A food gripper's suction cup needs a rigid top that joins its rubber body to the vacuum port. The datum is the plane of the rubber's top, with up towards the port.

Requirements:
- Port above: female 3/8-18 NPT, tightened to at most 13 N m with an inch spanner. Its face may be no more than 12 mm above the datum at hand tight.
- Rubber below: flat top 23.5 mm across, neck bore 12.2 mm. A ring groove 1.2 mm deep has a floor from 17 to 19.6 mm diameter and opens outward to 22 mm. The rubber under the groove is 1.8 mm thick and wants about a sixth of squeeze.
- An M12 × 1 hollow screw clamps the neck from below. Its head stops 3 mm under the datum when its end is 5.5 mm above it.
- Closed rubber folds land around the flat top.
- Air passage at least 8 mm. Pull 25.5 N.
- Daily chlorinated washing, food contact.
- 5,000 a year.

Everything here is round about one axis except the spanner flats, so the part is turned from 316L bar, which stands the chlorinated wash. The flats are milled afterwards, 25.4 mm apart for a 1 inch spanner.

A ridge 1.5 mm high fills the 1.2 mm groove and presses 0.3 mm into the rubber, the sixth that is asked for. Its edges have 0.5 mm radii so that they don't cut. Outside the flat top the underside rises at 15 degrees, which gives the folds a sloped face to land on.

The socket has a flat floor at 5.5 mm, where the screw stops and so sets the squeeze. A 1.6 mm relief below the floor lets the thread run out.

The spigot is 9.7 mm long and hand tight at 5.1 mm, with the port's face at 10.6 mm and 3.3 turns left. Between the outer relief and the socket's corner 1.4 mm of steel remains; 13 N m puts 32 MPa of shear there.

The model, in CadQuery:

```python
"""Fitting. Taper spigot and spanner collar, with a ridge for the neck and a threaded socket for the retainer underneath."""

import math
import cadquery as cq

TOP_FLAT_D = 23.5  # under the collar
KEY = 25.4  # across the flats, for a 1 inch spanner
COLLAR_D = 27
COLLAR_H = 6
COLLAR_TOP_D = 23.7
COLLAR_TOP_ANGLE = 30
COLLAR_SEAT_ANGLE = 15  # the underside rises from the rubber's flat top to the rim
SPIGOT_L = 9.7
BORE_D = 8.2
BORE_CHAMFER = 0.2
ROOT_R = 0.5  # in inside corners and on edges that press on rubber, so that no dirt stays and nothing cuts
RIDGE_BORE_D = 17  # the ridge under the collar centres the neck and hooks its bead
RIDGE_TIP_D = 19
RIDGE_FOOT_D = 22
RIDGE_H = 1.5
SOCKET_DEPTH = 5.5  # the retainer's end seats on this floor, which sets the squeeze and shuts its thread off from the air
SOCKET_RELIEF_D = 12.3
SOCKET_RELIEF_W = 1.6
SOCKET_CHAMFER = 0.3
SCREW_D = 12  # M12 x 1
NPT_D = 17.145
NPT_FULL_L = 7.54  # from the standard's small end to where the crests reach the pipe's diameter
NPT_SHORT = 1
NPT_PITCH = 25.4 / 18
NPT_TAPER = 1 / 16  # on the diameter
NPT_ANGLE = 60
NPT_FLAT = 0.06  # at crest and root
NPT_CHAMFER = 1.2
RELIEF_D = 14.6  # the thread runs out in a groove below its root, so that a port screws on right down to the collar
RELIEF_W = 1  # at the groove's root
FITTING_TOP = COLLAR_H + SPIGOT_L
FITTING_BOTTOM = -RIDGE_H
SOCKET_END = SOCKET_DEPTH - SOCKET_RELIEF_W
COLLAR_SEAT_D = TOP_FLAT_D
SEAT_SLOPE = math.tan(math.radians(COLLAR_SEAT_ANGLE))
SEAT_CHAMFER_H = (COLLAR_D - COLLAR_SEAT_D) / 2 * SEAT_SLOPE
TOP_CHAMFER_H = (COLLAR_D - COLLAR_TOP_D) / 2 * math.tan(math.radians(COLLAR_TOP_ANGLE))
FLANK_SLOPE = math.tan(math.radians(NPT_ANGLE / 2))
THREAD_DEPTH = (NPT_PITCH / 2 - NPT_FLAT) / FLANK_SLOPE
THREAD_START = FITTING_TOP - NPT_CHAMFER
THREAD_END = COLLAR_H + RELIEF_W
RELIEF_TOP = THREAD_END + (NPT_D - RELIEF_D) / 2 * FLANK_SLOPE


def crest_r(z):
    """Radius of the thread's crests at a height of the fitting."""
    return (NPT_D + (FITTING_TOP + NPT_SHORT - NPT_FULL_L - z) * NPT_TAPER) / 2


def corners(*points):
    """A filter for the corners of a section that lie at these (r, z)."""
    return lambda v: any(math.dist(v.toTuple()[:2], point) < 1e-6 for point in points)


ridge = [(RIDGE_BORE_D / 2, 0), (RIDGE_BORE_D / 2, FITTING_BOTTOM), (RIDGE_TIP_D / 2, FITTING_BOTTOM), (RIDGE_FOOT_D / 2, 0)]
relief = [(RELIEF_D / 2, COLLAR_H), (RELIEF_D / 2, THREAD_END)]
socket_mouth = (SCREW_D / 2, 0)
bore_ends = [(BORE_D / 2, FITTING_TOP), (BORE_D / 2, SOCKET_DEPTH)]

# Socket, ridge, collar, relief and taper spigot round the air bore
section = [
    (SOCKET_RELIEF_D / 2, SOCKET_DEPTH),
    (SOCKET_RELIEF_D / 2, SOCKET_END),
    (SCREW_D / 2, SOCKET_END),
    socket_mouth,
    *ridge,
    (COLLAR_SEAT_D / 2, 0),
    (COLLAR_D / 2, SEAT_CHAMFER_H),
    (COLLAR_D / 2, COLLAR_H - TOP_CHAMFER_H),
    (COLLAR_TOP_D / 2, COLLAR_H),
    *relief,
    (crest_r(RELIEF_TOP), RELIEF_TOP),
    (crest_r(THREAD_START), THREAD_START),
    (crest_r(THREAD_START) - NPT_CHAMFER, FITTING_TOP),
    *bore_ends,
]
turned = (
    cq.Sketch()
    .polygon([*section, section[0]])
    .vertices()
    .filter(corners(*ridge, *relief))
    .fillet(ROOT_R)
    .reset()
    .vertices()
    .filter(corners(socket_mouth))
    .chamfer(SOCKET_CHAMFER)
    .reset()
    .vertices()
    .filter(corners(*bore_ends))
    .chamfer(BORE_CHAMFER)
    .reset()
)
fitting = cq.Workplane("XZ").placeSketch(turned).revolve(360, (0, 0), (0, 1))

# Six spanner flats, which leave the collar's corners round
flats = (
    cq.Workplane("XY")
    .workplane(offset=FITTING_BOTTOM)
    .polygon(6, KEY / math.cos(math.pi / 6))
    .extrude(FITTING_TOP - FITTING_BOTTOM)
)
fitting = fitting.intersect(flats)

# Taper thread, in one sweep from the relief out past the end
half_mouth = (NPT_PITCH - NPT_FLAT / 3) / 2  # the groove's section reaches just past the crests
turns = math.ceil((FITTING_TOP - THREAD_END) / NPT_PITCH)
root = crest_r(THREAD_END) - THREAD_DEPTH
mouth = root + (half_mouth - NPT_FLAT / 2) / FLANK_SLOPE
cone_angle = math.atan(NPT_TAPER / 2)
slant_pitch = NPT_PITCH / math.cos(cone_angle)  # a conical helix is measured along the cone's side
path = cq.Wire.makeHelix(
    slant_pitch,
    turns * slant_pitch,
    root,
    center=cq.Vector(0, 0, THREAD_END),
    angle=-math.degrees(cone_angle),
)
groove = (
    cq.Workplane("XZ")
    .polyline(
        [
            (root, THREAD_END - NPT_FLAT / 2),
            (mouth, THREAD_END - half_mouth),
            (mouth, THREAD_END + half_mouth),
            (root, THREAD_END + NPT_FLAT / 2),
        ]
    )
    .close()
    .sweep(path, isFrenet=True)
)
fitting = fitting.cut(groove)

result = fitting
```
